The rear end of an underwater gripper's tube must be closed against 3.1 MPa, and the closure also carries the gripper's controller. Distances run forward from the tube's rear end; 250 a year.

- The tube is 46 mm outside. Its bore is 43.4 mm for the first 7 mm, then narrows over 2 mm to 42 mm.
- Three radial holes for M3 screws lie 4 mm from the end, 120 degrees apart.
- An O-ring of 39 x 2 mm seals in the 42 mm bore.
- The controller board, 39.4 mm across, has two M2 screws 34 mm apart and a 5.5 mm hole in its middle. With its plugs it is 4.6 mm high and faces forward. A motor ends at 23 mm.
- A cable entry, M8 x 1, sits on the axis.
- A second opening, M4, is needed to test the seals by vacuum.
- Sea water; opened for repair.

Everything here is round about one axis, so I turn it from aluminium 6061-T6 bar, drill and tap it, and anodise it.

The spigot follows the tube's stepped bore: 43.3 mm under the screws, then 41.9 mm at the seal. The O-ring passes the screw holes in the wider mouth without touching their edges. Its groove lies 11.5 mm in, past the tube's cone.

The sea pushes the cap on with 1,385 mm² x 3.1 = 4.3 kN. A shoulder 46 mm across takes this on the tube's chamfered end at about 38 MPa, so the three M3 screws only hold the cap at the surface. A tube that has leaked at depth can come up with pressure still inside, which pushes the cap off with up to the same 4.3 kN. That is 1.4 kN a screw, or 370 MPa on the tube's 1.3 mm wall, 4 mm from its end, so the screws may not hold it. So the cap is pointed away from everyone, and the test port is opened first, slowly and from the side; the M3 screws come out only when nothing more blows from it.

The board screws to the spigot's front face, 14 mm in; with its plugs it ends 4.4 mm short of the motor. A hollow of 29.6 mm, 6.5 mm deep, gives the cable room behind it. The wall left is 13.5 mm thick, enough for the M8 entry and the M4 test port, which lies 12 mm off the axis. The port opens behind the board, and the board's middle hole lets the vacuum through to the O-ring.

CAD program (CadQuery, mm):

```python
"""Gripper cap. z runs forward, and the tube's rear end lies at z = -193."""

import math
import cadquery as cq

ROUND_BOARD_SCREWS = [(0, -17), (0, 17)]
TUBE_R = 23
TUBE_BORE = 21
TUBE_Z = (-31, -193)
TUBE_MOUTH = 21.7
TUBE_MOUTH_L = 7
TUBE_SCREW_INSET = 4
TUBE_SEAL_INSET = 11.5
GRIP_SPIGOT = 14
GRIP_CAP = 6
CAP_HOLLOW = (14.8, 6.5)
TEST_PORT_X = 12
PITCH = {2: 0.4, 2.5: 0.45, 3: 0.5, 4: 0.7, 5: 0.8, 6: 1, 8: 1, 10: 1, 12: 1}  # M8 to M12 are the fine threads of penetrators and sockets
GROOVE_W = 2.65
GROOVE_DEPTH = 1.5


def holes(plane, points, d, depth):
    return cq.Workplane(plane).pushPoints(points).circle(d / 2).extrude(depth)


def tapped(plane, points, d, depth):
    """A thread, and the tap drill's hole three pitches deeper."""
    drill = holes(plane, points, d - PITCH[d], depth + 3 * PITCH[d])
    return holes(plane, points, d, depth).union(drill)


face, inside, back = TUBE_Z[1], TUBE_Z[1] + GRIP_SPIGOT, TUBE_Z[1] - GRIP_CAP
hollow, floor = CAP_HOLLOW[0], inside - CAP_HOLLOW[1]

# The stepped spigot: wide under the screws, narrow at the seal.
wide, narrow = TUBE_MOUTH - 0.03, TUBE_BORE - 0.03
step = face + TUBE_MOUTH_L - 0.5

part = (
    cq.Workplane("XZ")
    .polyline([
        (hollow, inside),
        (narrow - 0.4, inside), (narrow, inside - 0.4),
        (narrow, step),
        (wide - 0.3, step), (wide, step - 0.3),
        (wide, face),
        (TUBE_R - 0.2, face), (TUBE_R, face - 0.2),
        (TUBE_R, back + 2), (TUBE_R - 2, back),
        (4, back),
        (4, floor),
        (hollow, floor),
    ])
    .close()
    .revolve(360, (0, 0, 0), (0, 1, 0))
)

# Seal groove and three radial screws of the spigot
groove = (
    cq.Workplane("XY", origin=(0, 0, face + TUBE_SEAL_INSET - GROOVE_W / 2))
    .circle(TUBE_BORE + 1)
    .circle(TUBE_BORE - GROOVE_DEPTH)
    .extrude(GROOVE_W)
)
part = part.cut(groove)
for angle in (90, 210, 330):
    x, y = math.cos(math.radians(angle)), math.sin(math.radians(angle))
    inward = cq.Plane(
        origin=(TUBE_MOUTH * x, TUBE_MOUTH * y, face + TUBE_SCREW_INSET),
        xDir=(0, 0, 1),
        normal=(-x, -y, 0),
    )
    part = part.cut(tapped(inward, [(0, 0)], 3, 4.5))

front_plane = cq.Plane(origin=(0, 0, inside), xDir=(1, 0, 0), normal=(0, 0, -1))
part = part.cut(tapped(front_plane, ROUND_BOARD_SCREWS, 2, 4.2))

# the vacuum test port
back_plane = cq.Plane(origin=(0, 0, back), xDir=(1, 0, 0), normal=(0, 0, 1))
part = part.cut(holes(back_plane, [(TEST_PORT_X, 0)], 4, 7))
part = part.cut(holes(back_plane, [(TEST_PORT_X, 0)], 4 - PITCH[4], floor - back))

result = part
```
